The eye mechanism of a robot head has eleven small pivots, all alike, and I want one part to serve them all. At each, a printed link or bar, 3.0 mm thick with a drilled 4.5 mm hole, countersunk at 90 degrees to 5.1 mm on the screw head's side, must turn on a flat face of its neighbour. A small screw goes through the pivot into that neighbour: either a 2.2 mm tapping screw or an M2, with heads of 4.0 to 4.2 mm.

The screw has to be fully tight and the link still free, with about 0.3 mm to spare on each side of it. The link must not be able to slip off over the screw's head. The worst load is 12 N across the pivot, when a servo stalls. It rocks back and forth by up to 25 degrees or so, quickly, all day, without oil. We need 22 a year.

A link clamped directly under a screw either binds or rattles, and a thread wears a printed hole. A sleeve takes the clamping force instead, and the link turns on its smooth outside.

The barrel is 3.6 mm long for a 3.0 mm link, which leaves 0.3 mm on each side however tight the screw is. At 4.4 mm across it has 0.1 mm of play in the 4.5 mm hole. The countersink takes 0.3 mm of the link's thickness, and twelve newtons over the remaining 4.4 x 2.7 mm is 1.0 MPa, light for plastic on brass. The 2.4 mm bore passes both screws.

The screw heads are smaller than the link's hole, so the sleeve has its own flange, 6.5 mm across and 0.7 mm thick, to retain the link. A 0.2 mm chamfer leads the other end in.

Brass C360 cuts cleanly at this size. The sleeve is turned, drilled and parted off in one chucking, so bore and barrel are concentric.

The part in FreeCAD (millimetres):

```python
"""Pivot sleeve."""

import FreeCAD as App
import Part
from FreeCAD import Vector

M2_CLEAR = 2.4
LINK_T = 3
PIVOT_PLAY = 0.3
SLEEVE_D, SLEEVE_FLANGE_D, SLEEVE_FLANGE_T, SLEEVE_CHAMFER = 4.4, 6.5, 0.7, 0.2
SLEEVE_L = LINK_T + 2 * PIVOT_PLAY


def turned(profile):
    """Revolves a half section of (radius, z) about z."""
    points = [Vector(x, 0, z) for x, z in profile]
    face = Part.Face(Part.makePolygon(points + points[:1]))
    return face.revolve(Vector(0, 0, 0), Vector(0, 0, 1), 360)


bore, r, flange, top = M2_CLEAR / 2, SLEEVE_D / 2, SLEEVE_FLANGE_D / 2, SLEEVE_L + SLEEVE_FLANGE_T
sleeve = turned([(bore, 0), (r - SLEEVE_CHAMFER, 0), (r, SLEEVE_CHAMFER), (r, SLEEVE_L), (flange, SLEEVE_L), (flange, top), (bore, top)])

result = sleeve
Part.show(result)
```
